Three of the large motors on our robot carry a position sensor on their rear end, and it needs a cover against dust, spatter and knocks.

The motor's rear face is z = 0. It is 174 mm across its flats and has four M4 threads, 10 mm deep, on a 156 mm circle. An O-ring of 142 mm bore and 2 mm cord lies in a groove in that face, 1.5 mm deep. The sensor's circuit board is 66 mm across, with its outer side at z = 7.6; a plug and a loop of thin wires stand above it, and the wires enter 38 mm from the centre.

There is no load but the O-ring's push and an occasional bump. We fit 4,500 a year.

At 4,500 a year one simple mould pays for itself, and a moulded cover needs no machining or paint. The material is PA6 with 30% glass: the glass keeps the rim stiff between four widely spaced screws, where the O-ring pushes back.

The rim is 170 mm across and 3 mm thick. It starts at the 139 mm opening, so it covers the whole O-ring. M4 screws pass through 4.5 mm holes.

The dome rises to 42 mm in two steps, with an even 2.5 mm wall so that it cools without sink marks. Inside, 39.5 mm of height leaves about 32 mm over the board for plug and wires. Its sides lean by about 4° on the lower step and more on the upper one, and nothing is undercut, so the mould opens straight. The corners are rounded inside and out, which helps the flow and takes knocks better.

CAD program (FreeCAD, mm):

```python
"""Arm motor cap."""

import math
import FreeCAD as App
import Part
from FreeCAD import Vector

DRAFT = 2
CLEARANCE = {3: 3.4, 4: 4.5, 5: 5.5, 6: 6.6, 8: 9, 10: 11, 12: 13.5, 16: 17.5, 20: 22}  # ISO 273, medium
CAP_D, CAP_HEIGHT = 170, 42
CAP_WALL, CAP_RIM, CAP_FILLET = 2.5, 3, 2


def polar(radius, angle):
    return radius * math.cos(math.radians(angle)), radius * math.sin(math.radians(angle))


def bolt_circle(count, d, start=0):
    return tuple(polar(d / 2, start + 360 * k / count) for k in range(count))


def outline(corners):
    """A face in the XZ plane through corners (r, z) or (r, z, radius)."""
    points = [Vector(corner[0], 0, corner[1]) for corner in corners]
    ends, arcs = [], []
    for k, corner in enumerate(corners):
        point = points[k]
        if len(corner) < 3:
            ends.append((point, point))
            arcs.append(None)
            continue
        radius = corner[2]
        back = (points[k - 1] - point).normalize()
        ahead = (points[(k + 1) % len(points)] - point).normalize()
        half = back.getAngle(ahead) / 2
        start = point + back * (radius / math.tan(half))
        end = point + ahead * (radius / math.tan(half))
        middle = point + (back + ahead).normalize() * (radius / math.sin(half) - radius)
        ends.append((start, end))
        arcs.append(Part.Arc(start, middle, end).toShape())
    edges = []
    for k, arc in enumerate(arcs):
        edges.append(Part.LineSegment(ends[k - 1][1], ends[k][0]).toShape())
        if arc:
            edges.append(arc)
    return Part.Face(Part.Wire(edges))


def turned(profile):
    """The profile (r, z) or (r, z, radius), revolved about the Z axis."""
    return outline(profile).revolve(Vector(0, 0, 0), Vector(0, 0, 1), 360)


def cap_profile(inset=0):
    """The outside of an encoder cap's dome, or its inside one wall further in."""
    r, step, top = CAP_D / 2 - 13 - inset, CAP_HEIGHT * 0.7 - inset, CAP_HEIGHT - inset
    crown = CAP_D * 0.29 - inset
    return [(r, 0), (r - 2, step, 5 - inset), (crown, step, CAP_FILLET + inset),
            (crown - 2, top, CAP_FILLET + CAP_WALL - inset), (0, top)]


outside, inside = cap_profile(), cap_profile(CAP_WALL)

# The drafted rim, up to where its top meets the dome
foot, shoulder = outside[0], outside[1]
foot_r = foot[0] + (shoulder[0] - foot[0]) * CAP_RIM / shoulder[1]
rim = [(CAP_D / 2, 0),
       (CAP_D / 2 - CAP_RIM * math.tan(math.radians(DRAFT)), CAP_RIM, 1),
       (foot_r, CAP_RIM, CAP_FILLET)]

cap = turned(rim + outside[1:] + inside[::-1])

cap_screws = bolt_circle(4, CAP_D - 14, 45)
holes = [Part.makeCylinder(CLEARANCE[4] / 2, CAP_RIM + 2, Vector(x, y, -1)) for x, y in cap_screws]

result = cap.cut(holes)
Part.show(result)
```
